- Job: seal and hold an encoder cable at the window of a plastic cap.
- Datum: the cap's flat outer face; origin on the cable's axis.
- Cable: 5.0 jacket with a crimped brass ferrule, 5.2 outside and 4 long, that this part must grip.
- Window: 15.4 x 5.4 with round ends; its middle lies 5 to one side of the cable.
- Clamp, screwed flat onto the cap over the bush: a recess 18.7 x 8.7, 1.6 deep, centred on the window; then a bore tapering from 7.7 at the face to 7.4 at a depth of 7; beyond that a 5.2 hole for the jacket.
- Loads: tugs and bending from outside.
- IP55, about 110 °C at rated torque, 10,000 a year.

Water could enter round the window or along the jacket, so the bush has to close both. It is NBR of a heat-resistant compound for 120 °C (ASTM D2000 CH), since common NBR soon hardens above about 100 °C. It is vulcanised directly onto jacket and ferrule, which removes the leak path along the cable.

A flange 18.4 x 8.4 covers the whole window, and its 1.6 thickness just fills the clamp's recess. A bead 0.4 high runs round the window on the cap side. When the clamp seats, the bead is all that stands proud, so it takes the squeeze.

The barrel is 7.6 across and 7 long. The clamp's taper starts to grip it about 2.3 in and squeezes it by 0.2 at the end. The 7.6 barrel cannot follow the cable through the 5.2 hole, so a tug stops in the clamp. The ferrule lies from 2 to 6, wholly inside the rubber.

CAD program (CadQuery, mm):

```python
"""Signal bush."""

import cadquery as cq

FERRULE_L = 4
FERRULE_WALL = 0.3
FERRULE_BITE = 0.2
SIGNAL_D = 5
SIGNAL_X = -5
SIGNAL_BUSH_D = 7.6
SIGNAL_BUSH_L = 7
WINDOW_W, SIGNAL_FLANGE_W, SIGNAL_FLANGE_T, SIGNAL_BEAD = 5.4, 8.4, 1.6, 0.4  # the plug on the cable's inner end passes the window


def sleeve(outside, inside, length):
    return cq.Workplane("XY").circle(outside / 2).circle(inside / 2).extrude(length)


def make_ferrule(cable):
    """As it is crimped into the jacket."""
    bore = cable - 2 * FERRULE_BITE
    return sleeve(bore + 2 * FERRULE_WALL, bore, FERRULE_L)


SIGNAL_FERRULE_Z = SIGNAL_BUSH_L - FERRULE_L - 1


def make_signal_bush():
    """Vulcanised onto the jacket and its ferrule. The clamp traps it, and presses the bead on its flange round the cap's window."""
    middle = (-SIGNAL_X, 0, 0)
    span = -2 * SIGNAL_X
    flange = (
        cq.Workplane("XY", origin=middle)
        .slot2D(span + SIGNAL_FLANGE_W, SIGNAL_FLANGE_W)
        .extrude(SIGNAL_FLANGE_T)
    )
    bead = (
        cq.Workplane("XY", origin=middle)
        .slot2D(span + SIGNAL_FLANGE_W - 0.4, SIGNAL_FLANGE_W - 0.4)
        .slot2D(span + WINDOW_W + 0.6, WINDOW_W + 0.6)
        .extrude(-SIGNAL_BEAD)
    )
    barrel = cq.Workplane("XY").circle(SIGNAL_BUSH_D / 2).extrude(SIGNAL_BUSH_L)
    bore = cq.Workplane("XY").circle(SIGNAL_D / 2).extrude(SIGNAL_BUSH_L)
    return (
        flange.union(bead)
        .union(barrel)
        .cut(bore)
        .cut(make_ferrule(SIGNAL_D).translate((0, 0, SIGNAL_FERRULE_Z)))
    )


result = make_signal_bush()
```
